A machine's sheet-steel hood, 710 mm high, needs its two rear corners stiffened from inside.

- Stands in the corner between the rear wall and a side wall, both 1.5 mm steel
- Height datum is the deck. The side wall's folded foot reaches 3 mm up, and the roof's underside is at 708.5 mm
- A sill along the rear wall and a rail along the side wall both end 25 mm short of the corner and meet the post there
- Must take a 100 N push by hand at mid-height without visible bending
- Indoors, with flux fume; painted together with the hood
- 300 a year, two to a hood

What matters here is stiffness over a long, thin corner, with flat faces for the walls and the two rails to meet.

Square steel tube of 25 × 25 × 1.5 mm does that straight from stock: one saw cut at each end, no drilling. Its side fills the 25 mm that the sill and the rail leave. The wall is as thick as the hood's sheet, so the two heat alike when welded.

The length is 705.5 mm. It starts 3 mm above the deck, clear of the side wall's bend, and ends under the roof.

With I of about 12,500 mm⁴, a 100 N push at mid-height bends it by 100 × 705³/(48 × 210,000 × 12,500) = 0.28 mm, and the stress is about 18 MPa. An open angle of the same sheet would twist far more easily.

The part in build123d (millimetres):

```python
"""Corner post. Its origin lies on the tube's axis at mid-length, 355.75 above the deck."""

from build123d import *

CUT = Mode.SUBTRACT
SHEET = 1.5
HALF, BACK = 540, 740  # half the width, and the depth from the hood's front
INNER = HALF - SHEET
TUBE_W = 30
TUBE_H = 40
TUBE_WALL = 4
HOOD_H = 710
FRAME = 25
SILL_H = 30
SIDE_RAIL = (10, 25)
DOORWAY_Z = (182, 640)
DOOR_BAR = (10, 15)


def square_tube(w, h, wall, length):
    """Welded tube along z, w along x and h along y."""
    with BuildPart() as tube:
        with BuildSketch():
            RectangleRounded(w, h, 1.5 * wall)
            RectangleRounded(w - 2 * wall, h - 2 * wall, 0.5 * wall, mode=CUT)
        extrude(amount=length / 2, both=True)
    return tube.part


TUBES = {"Cross tube": (TUBE_W, TUBE_H, TUBE_WALL, 2 * INNER),
         "Header rail": (FRAME, FRAME, SHEET, 2 * INNER),
         "Corner post": (FRAME, FRAME, SHEET, HOOD_H - 3 * SHEET),
         "Rear sill": (FRAME, SILL_H, SHEET, 2 * (INNER - FRAME)),
         "Side rail": (*SIDE_RAIL, 1, BACK - 2 * SHEET - FRAME),
         "Door jamb": (*DOOR_BAR, SHEET, DOORWAY_Z[1] - DOORWAY_Z[0])}

result = square_tube(*TUBES['Corner post'])
```
